One part is to be both the swing arm of a small robot's right drive wheel and the open half of its gear case, ten a year. In mm behind and above the wheel axle, and out from the robot's middle: gears of 36.3, 32.0 and 26.6 diameter turn at 0/0, 22.3/2.0 and 40.6/-4.7, between 130.2 and 141.3 out under a flat lid at 141.5, which three 2.2 x 9.5 tapping screws hold at -22.5/0, 39/16 and 26/-17.5; the first shaft has a 13 x 5 bearing whose outboard face is at 130 out, the others 3 mm fixed pins, and the motor (27.7 can, 10 boss, two M2.5 holes 16 apart) sits at 52.1/6.8 with its face at 127 out. The arm pivots on a 5 mm pin at 66/-13 between lugs at 102.5 and 134 out, rests against a block 70 behind and 23 to 36 above, is stopped after dropping 26° by a sloped face just behind the pivot, and is pulled forward by an 11 N spring 30 above and 130.5 out; the 70 mm wheel, at 117.5 out, brings 26 N with the robot's 2 kg payload aboard, and up to 1.0 N m.

Making the gear case swing saves a separate arm and keeps motor, gears and wheel in one alignment. It is sintered in PA12, and the seats for bearing, pins, motor boss and pivot are finished afterwards, since printed holes are not true enough for gears.

The case has a 3 mm floor and about 2.5 mm of wall round the largest gear. The bearing sits in a boss that stands out toward the wheel. The pins press into 2.96 mm holes.

The pivot boss is 30.9 mm long and fills the space between the lugs with 0.3 mm a side. The wheel's plane falls within that length, so its load does not twist the arm off the pin.

A horn of 6.7 x 8 mm rises to the rest block and holds the spring's eye. With full drive thrust (29 N at the tyre) the block pushes back with about 45 N, 41 mm above the pivot. The spring's 11 N bends the horn the same way: at most 33 MPa in all, where sintered PA12 breaks at about 48. A flat tail behind the pivot ends the drop.

CAD program (FreeCAD, mm):

```python
"""Right arm. y runs back from the wheel axle and z up from the floor, 35 below the axle; x runs to the robot's left, so the finished arm lies at negative x."""

import math
import FreeCAD as App
import Part
from FreeCAD import Vector

SIDES = (1, -1)
REAMED = 0.05  # running play in a reamed hole
PRESS = 0.04  # interference of a pin or knurl
LEAD_IN = 0.3
LID_SCREW_PILOT = 1.7
MOTOR_SCREW_CLEAR = 2.9
WHEEL_D = 70
# Gears: module, teeth, shift
MOTOR_PINION, FIRST_WHEEL = (0.5, 13, 0.4), (0.5, 52, -0.4)
FIRST_PINION, SECOND_WHEEL = (0.6, 13, 0.3), (0.6, 52, -0.3)
SECOND_PINION, OUTPUT_GEAR = (0.8, 12, 0.3), (0.8, 44, -0.3)
STAGES = ((OUTPUT_GEAR, SECOND_PINION, 5), (SECOND_WHEEL, FIRST_PINION, -20), (FIRST_WHEEL, MOTOR_PINION, 45))  # wheel, pinion, slope of their line
CASE_X = 127
CASE_FLOOR = 130
LID_X = 141.5
GEAR_PIN_D = 3
BEARING_D = 13
BEARING_WIDE = 5
MOTOR_BOSS = 10
MOTOR_HOLES = 16
LID_SCREWS = ((-22.5, 35), (39, 51), (26, 17.5))
PIVOT = (66, 22)
PIVOT_D = 5
PIVOT_BOSS = 10
LUGS = ((98, 102.5), (134, 138.5))
ARM_X = (LUGS[0][1] + 0.3, LUGS[1][0] - 0.3)
HORN, HORN_TOP, TAIL_X = (62, 70), 69, (112, 126)
SPRING_X, SPRING_Z = 130.5, 65
EYE = 3.5
SPRING_Y = HORN[0] - EYE


def sin(angle):
    return math.sin(math.radians(angle))


def cos(angle):
    return math.cos(math.radians(angle))


def onward(point, length, angle):
    return point[0] + length * cos(angle), point[1] + length * sin(angle)


def tip_d(gear):
    module, teeth, shift = gear
    return module * (teeth + 2 + 2 * shift)


AXLES = [(0, WHEEL_D / 2)]
for wheel, pinion, slope in STAGES:
    AXLES.append(onward(AXLES[-1], wheel[0] * (wheel[1] + pinion[1]) / 2, slope))
OUTPUT_AXLE, SECOND_AXLE, FIRST_AXLE, MOTOR_AXLE = AXLES
MOTOR_TURN = STAGES[2][2] + 90
MOTOR_SCREWS = [onward(MOTOR_AXLE, s * MOTOR_HOLES / 2, MOTOR_TURN) for s in SIDES]
CASE_CIRCLES = ((OUTPUT_AXLE, 21.5), (FIRST_AXLE, 16.7), (MOTOR_AXLE, 15.5))


def block(x, y, z):
    """A box between the given limits."""
    return Part.makeBox(x[1] - x[0], y[1] - y[0], z[1] - z[0], Vector(x[0], y[0], z[0]))


def rod(d, x, at):
    """A round boss or hole along x, at a point given in y and z."""
    return Part.makeCylinder(d / 2, x[1] - x[0], Vector(x[0], *at), Vector(1, 0, 0))


def hull(circles, x):
    """A plate outlined by a band drawn round circles that are listed anticlockwise."""
    circles = list(circles)
    normals = [math.degrees(math.atan2(b[1] - a[1], b[0] - a[0]) - math.acos((ra - rb) / math.dist(a, b)))
               for (a, ra), (b, rb) in zip(circles, circles[1:] + circles[:1])]
    edges = []
    for i, (centre, r) in enumerate(circles):
        start, end = normals[i - 1], normals[i]
        arc = [Vector(x[0], *onward(centre, r, start + (end - start) % 360 * part)) for part in (0, 0.5, 1)]
        following, following_r = circles[(i + 1) % len(circles)]
        edges.append(Part.Arc(*arc).toShape())
        edges.append(Part.LineSegment(arc[2], Vector(x[0], *onward(following, following_r, end))).toShape())
    return Part.Face(Part.Wire(edges)).extrude(Vector(x[1] - x[0], 0, 0))


def make_left_arm():
    eye_x = (SPRING_X - 1, SPRING_X + 1)
    # The gear case's outline, with an ear for the front screw
    case = hull(CASE_CIRCLES, (CASE_X, LID_X))
    bosses = [
        rod(7, (CASE_X, LID_X), LID_SCREWS[0]),
        # Pivot boss, spring horn with its eye, and the tail that ends the drop
        hull([(FIRST_AXLE, 12), (PIVOT, PIVOT_BOSS / 2 - 0.2), (MOTOR_AXLE, 14)], (CASE_X, ARM_X[1])),
        rod(PIVOT_BOSS, ARM_X, PIVOT),
        block((CASE_X, ARM_X[1]), HORN, (PIVOT[1], HORN_TOP)),
        block(eye_x, (SPRING_Y, SPRING_Y + EYE), (SPRING_Z - 4, SPRING_Z + 4)),
        block(eye_x, (SPRING_Y - 3, SPRING_Y), (SPRING_Z - 2.2, SPRING_Z + 2.2)),
        block(TAIL_X, (PIVOT[0], PIVOT[0] + 14), (PIVOT[1] - 2.5, PIVOT[1] + 2.5)),
        # Boss of the bearing
        rod(BEARING_D + 5, (CASE_FLOOR - BEARING_WIDE - 1.5, CASE_X), OUTPUT_AXLE),
    ]
    holes = [
        rod(1.6, eye_x, (SPRING_Y, SPRING_Z)),
        rod(PIVOT_D + REAMED, ARM_X, PIVOT),
    ]
    # Room of the gears
    for axle, d in ((OUTPUT_AXLE, tip_d(OUTPUT_GEAR) + 1.7), (SECOND_AXLE, tip_d(SECOND_WHEEL) + 1.7), (FIRST_AXLE, tip_d(FIRST_WHEEL) + 1.7), (MOTOR_AXLE, 22.5)):
        holes.append(rod(d, (CASE_FLOOR, LID_X), axle))
    # Seats of the 686 bearing, the gear pins and the 365 motor's face
    holes.append(rod(BEARING_D, (CASE_FLOOR - BEARING_WIDE, CASE_FLOOR), OUTPUT_AXLE))
    holes.append(Part.makeCone(BEARING_D / 2, BEARING_D / 2 + LEAD_IN, LEAD_IN, Vector(CASE_FLOOR - LEAD_IN, *OUTPUT_AXLE), Vector(1, 0, 0)))
    holes.append(rod(BEARING_D - 2, (CASE_X - 6, CASE_FLOOR), OUTPUT_AXLE))
    holes += [rod(GEAR_PIN_D - PRESS, (CASE_X, CASE_FLOOR), axle) for axle in (FIRST_AXLE, SECOND_AXLE)]
    holes.append(rod(MOTOR_BOSS + REAMED, (CASE_X, CASE_FLOOR), MOTOR_AXLE))
    holes += [rod(MOTOR_SCREW_CLEAR, (CASE_X, CASE_FLOOR), at) for at in MOTOR_SCREWS]
    holes += [rod(LID_SCREW_PILOT, (LID_X - 9, LID_X), at) for at in LID_SCREWS]

    arm = case.multiFuse(bosses)
    for hole in holes:
        arm = arm.cut(hole)
    return arm.removeSplitter()


part = make_left_arm()

result = part.mirror(Vector(0, 0, 0), Vector(1, 0, 0))
Part.show(result)
```
